- Cross member of a belt conveyor that takes cut boards away from a router.
- It fits between two side frames, or two legs, whose inner faces are 1330 mm apart.
- Nine lie at 520 mm pitch under a 2.3 mm steel sheet on which the belt slides; four join the pairs of legs near the floor.
- Room for the upper ones: 74 mm from the sheet's underside down to the returning belt, which flutters and must not rub.
- Load: a 59 kg board spread over several ties, or a person leaning on the middle of one with 1 kN.
- 1560 a year; dusty, dry.

The board is nothing; the person decides. 1 kN in the middle of 1330 mm is 0.33 kN m. A 50 x 50 x 3 mm hollow section has 7.8 cm³, so it sees 43 N/mm² and gives 1.2 mm, which the belt doesn't notice.

The height matters as much. At 50 mm the tie leaves 24 mm over the returning belt for its flutter. A 70 mm tube would all but touch it.

The four ties between the legs carry less, but the same length and section do for them, so there is one part and one saw setting for all thirteen. A square tube also has no wrong way up in the welding jig. The material is S235, sawn square to 1330 mm, with no holes, welded at both ends and painted with the conveyor's frame.

The part in FreeCAD (millimetres):

```python
"""Belt tie."""

import FreeCAD as App
import Part
from FreeCAD import Vector

BELT_FRAME = (50, 100, 3)
BELT_Y = 690
BELT_TUBE = (50, 50, 3)


def rounded_bar(w, h, radius, length):
    """A solid bar along Y with rounded long edges, centred on the origin."""
    bar = Part.makeBox(w, length, h, Vector(-w / 2, -length / 2, -h / 2))
    long_edges = [e for e in bar.Edges if abs(e.BoundBox.YLength - length) < 0.01]
    return bar.makeFillet(radius, long_edges)


def box_tube(size, length):
    """A length of hollow section, centred on the origin."""
    w, h, wall = size
    outside = rounded_bar(w, h, 2 * wall, length)
    inside = rounded_bar(w - 2 * wall, h - 2 * wall, wall, length)
    return outside.cut(inside)


BELT_INSIDE = BELT_Y - BELT_FRAME[0] / 2


result = box_tube(BELT_TUBE, 2 * BELT_INSIDE)
Part.show(result)
```
